- It surrounds a pool robot's propeller, leads water in from all round, and carries the outlet grille.
- Datum: the pump's axis, with zero at the tips of four posts on the motor housing. The posts stand at (±29, ±39) mm, are 7.5 mm thick at their tips and 8 mm at their feet, and take 3.5 mm screws from the outlet side.
- The housing's end face lies at -20 mm. It measures 72 x 89 mm, the longer side along the second coordinate. Water enters between it and this part.
- The propeller is 79.4 mm across, and its blades turn between +3.5 and +15.5 mm.
- The grille sits at +27 mm, on four 3.5 mm screws at (±20, ±51) mm.
- Room: ±60 mm across, along the second coordinate.
- A child's finger, 8.6 mm thick, must not pass the inlet.
- 20 m³/h at 0.05 bar, chlorinated water. 20,000 a year.

The tips of the blades lose least with a narrow gap, so the bore is 82 mm and leaves 1.3 mm all round, a little more towards the inlet. Polypropylene takes up hardly any water, so that gap stays. At the inlet the bore flares to 88 mm, which lets the water turn in from the side.

A 3 mm plate is screwed to the four posts, with a guard of sheet steel between. Four taller posts rise from it to the grille's seat. They are cored from below, so that they don't sink.

Thin bars, moulded on the plate and reaching almost to the level of the housing's end face, would not keep a finger out. With 24 of them the gaps are about 8 mm, but beside the housing's posts, which take the place of four bars, they reach 9.4 mm, which misses the limit by 0.8 mm. Two other faults are worse. The ring of bars is 92 mm across and the housing's end face only 72 mm wide, so along its two long sides a finger of up to 10.9 mm slips in between housing and bars. And the bars are free at their tips: about 1 N bends one by 1 mm, so a finger pushes them apart.

So the guard is a piece of its own, ordered to these sizes: a punched sheet of 1.5 mm stainless steel 316 that lies between the posts and the plate. It has the outline of the part's whole underside, the 96 mm rim round the inlet included: the plate alone is 69 mm wide, and would leave up to 9.5 mm of the 88 mm inlet open on each side. The sheet has holes of 6.5 mm at a pitch of 8 mm right across the inlet, 2.1 mm too narrow for the finger, one of 16 mm for the propeller's 14 mm hub, which leaves 1 mm all round, and four of 3.9 mm for the screws into the posts. It goes on before the propeller, and the pump must not run without it. The housing's designer is asked to make the four posts 1.5 mm shorter, so that the plate's underside stays at zero and all else in place. The sheet takes some of the 0.05 bar, so the flow must be measured with it.

Bore and posts all lie along the axis, so a plain two-plate mould makes the part.

The part in CadQuery (millimetres):

```python
"""Pump duct. Here z is 166 mm more than in the brief: the plate's underside lies at DUCT_Z, on the guard's steel sheet."""

import math
import cadquery as cq

DRAFT = 0.7
SIDES = (1, -1)
PILOT, CLEAR, BOSS = 2.8, 3.9, 7.5  # 3.5 mm
DUCT_Z, DUCT_R, DUCT_POSTS = 166, 41, (29, 39)
TAIL_Z = 193
GRILLE_SCREWS = (20, 51)


def slope(angle):
    return math.tan(math.radians(angle))


UP, DOWN = (0, 0, 1), (0, 0, -1)


def corners_of(x, y):
    return [(i * x, j * y) for i in SIDES for j in SIDES]


def boss(way, length, d=BOSS):
    """A drafted post, from its tip along way to its root."""
    return cq.Solid.makeCone(d / 2, d / 2 + length * slope(DRAFT), length, cq.Vector(0, 0, 0), cq.Vector(*way))


def pilot(way, depth, d=PILOT):
    """A drafted hole for a thread-forming screw."""
    return cq.Solid.makeCone(
        d / 2 + 0.06, d / 2 + 0.06 - depth * slope(DRAFT), depth, cq.Vector(0, 0, 0), cq.Vector(*way)
    )


def turned(profile):
    """A profile (r, z), revolved about the z axis."""
    return cq.Workplane("XZ").polyline(profile).close().revolve(360, (0, 0, 0), (0, 1, 0))


def placed(shape, places, z):
    """Copies of shape at places (x, y), all at height z."""
    return (
        cq.Workplane("XY", origin=(0, 0, z))
        .pushPoints(places)
        .eachpoint(lambda loc: shape.moved(loc), useLocalCoordinates=True)
    )


r, top = DUCT_R, TAIL_Z - 0.3
screws = corners_of(*GRILLE_SCREWS)

duct = (
    cq.Workplane("XY", origin=(0, 0, DUCT_Z))
    .rect(69, 114)
    .extrude(3)
    .edges("|Z")
    .fillet(10)
)
duct = duct.union(
    turned([(0, DUCT_Z), (r + 7, DUCT_Z), (r + 7, DUCT_Z + 2.5), (r + 3.2, DUCT_Z + 3), (r + 2.5, top), (0, top)])
)
duct = duct.cut(turned([(0, DUCT_Z), (r + 3, DUCT_Z), (r + 0.3, DUCT_Z + 2.8), (r, top), (0, top)]))
duct = duct.union(placed(boss(DOWN, TAIL_Z - DUCT_Z - 2), screws, TAIL_Z))
duct = duct.cut(placed(pilot(DOWN, 13), screws, TAIL_Z))
duct = duct.cut(placed(pilot(UP, TAIL_Z - DUCT_Z - 15, 4.4), screws, DUCT_Z))  # cores the posts out from below
duct = duct.cut(
    cq.Workplane("XY", origin=(0, 0, DUCT_Z)).pushPoints(corners_of(*DUCT_POSTS)).circle(CLEAR / 2).extrude(3)
)  # these screws clamp the guard's sheet, too

result = duct
```
